- The moving rod of an electric cylinder; it pushes and pulls 4.1 kN.
- Datum: its lower end, which seats on a ledge in the piston. The piston has a 28 mm bore below the ledge and an M33 × 1.5 thread above it, and its top face is at 13 mm.
- Upper end at 216 mm: a fork's shoulder lands there. The fork's stud is 22 mm long: a Ø27.96 pilot for the first 10 mm, then M27 × 1.5. An M4 set screw, 5 mm below the end, must reach a groove in the pilot.
- Outside, it slides in a 35 mm bronze bush and a wiper.
- A ball screw enters from below, up to 184 mm, with a Ø24.6 plastic guide on its tip. Air must be able to escape.
- Dusty surroundings. Yearly need 360.

The screw needs a hollow rod, and the wiper a hard, smooth one. I start from C45 tube, 40 × 7.5 mm, whose 25 mm bore already suits the screw's guide. It is turned, ground to Ø34.92 and hard-chromed up to 35 mm.

- **Lower end:** M33 × 1.5 for 13 mm, then a 3 mm relief of Ø30.7. With the vent hole in it, this is the weakest section: 4,100 / 243 = 17 MPa.
- **Vent:** a 2 mm hole in that relief, just above the piston, joins the hollow to the barrel, so the entering screw doesn't pump against trapped air.
- **Upper end:** a 28 mm pilot bore, 11 mm deep, then M27 × 1.5 down to 22 mm and a relief. The pilot centres the fork; the thread only pulls. The bore below stays open for the screw's tip.
- **Lock:** an M4 cross hole for the set screw, tapped through one wall, 5 mm from the end. The program draws it at 4 mm.

CAD program (CadQuery, mm):

```python
"""Rod."""

import cadquery as cq

RELIEF = 3
LEAD_IN = 0.5
PISTON_L = 42
PISTON_SEAT = 29
ROD_D, ROD_BORE, ROD_L, ROD_THREAD, ROD_LOCK = 35, 25, 216, 33, 5  # its set screw stays clear of the wiper even when the cylinder is run fully in
ROD_VENT = 2  # joins the rod's hollow to the barrel
STUD_PILOT, STUD_PILOT_L, STUD_THREAD, STUD_L = 28, 10, 27, 22  # the fork's own stud is screwed into the rod, which a split clamp holds meanwhile
ROD_GRIP, ROD_GROUND = PISTON_L - PISTON_SEAT, ROD_D - 0.08  # hard chrome brings it to 35 f7

# The corners of the half section as (radius, height), with its chamfers worked in.
ROD_OUT = [
    (ROD_THREAD / 2 - 1, 0),
    (ROD_THREAD / 2, 1),
    (ROD_THREAD / 2, ROD_GRIP),
    ((ROD_THREAD - 2.3) / 2, ROD_GRIP),
    ((ROD_THREAD - 2.3) / 2, ROD_GRIP + RELIEF),
    (ROD_GROUND / 2 - LEAD_IN, ROD_GRIP + RELIEF),
    (ROD_GROUND / 2, ROD_GRIP + RELIEF + LEAD_IN),
    (ROD_GROUND / 2, ROD_L - LEAD_IN),
    (ROD_GROUND / 2 - LEAD_IN, ROD_L),
]
ROD_IN = [
    (ROD_BORE / 2, 0),
    (ROD_BORE / 2, ROD_L - STUD_L - RELIEF),
    ((STUD_THREAD + 0.4) / 2, ROD_L - STUD_L - RELIEF),
    ((STUD_THREAD + 0.4) / 2, ROD_L - STUD_L),
    (STUD_THREAD / 2, ROD_L - STUD_L),
    (STUD_THREAD / 2, ROD_L - STUD_PILOT_L - 1),
    (STUD_PILOT / 2, ROD_L - STUD_PILOT_L - 1),
    (STUD_PILOT / 2, ROD_L - LEAD_IN),
    (STUD_PILOT / 2 + LEAD_IN, ROD_L),
]

rod = (
    cq.Workplane("XZ")
    .polyline(ROD_OUT + ROD_IN[::-1])
    .close()
    .revolve(360, (0, 0, 0), (0, 1, 0))
)

# Both cross holes go through the +X wall only.
lock = cq.Workplane("YZ").center(0, ROD_L - ROD_LOCK).circle(4 / 2).extrude(ROD_D / 2)
vent = cq.Workplane("YZ").center(0, ROD_GRIP + RELIEF / 2).circle(ROD_VENT / 2).extrude(ROD_D / 2)

result = rod.cut(lock).cut(vent)
```
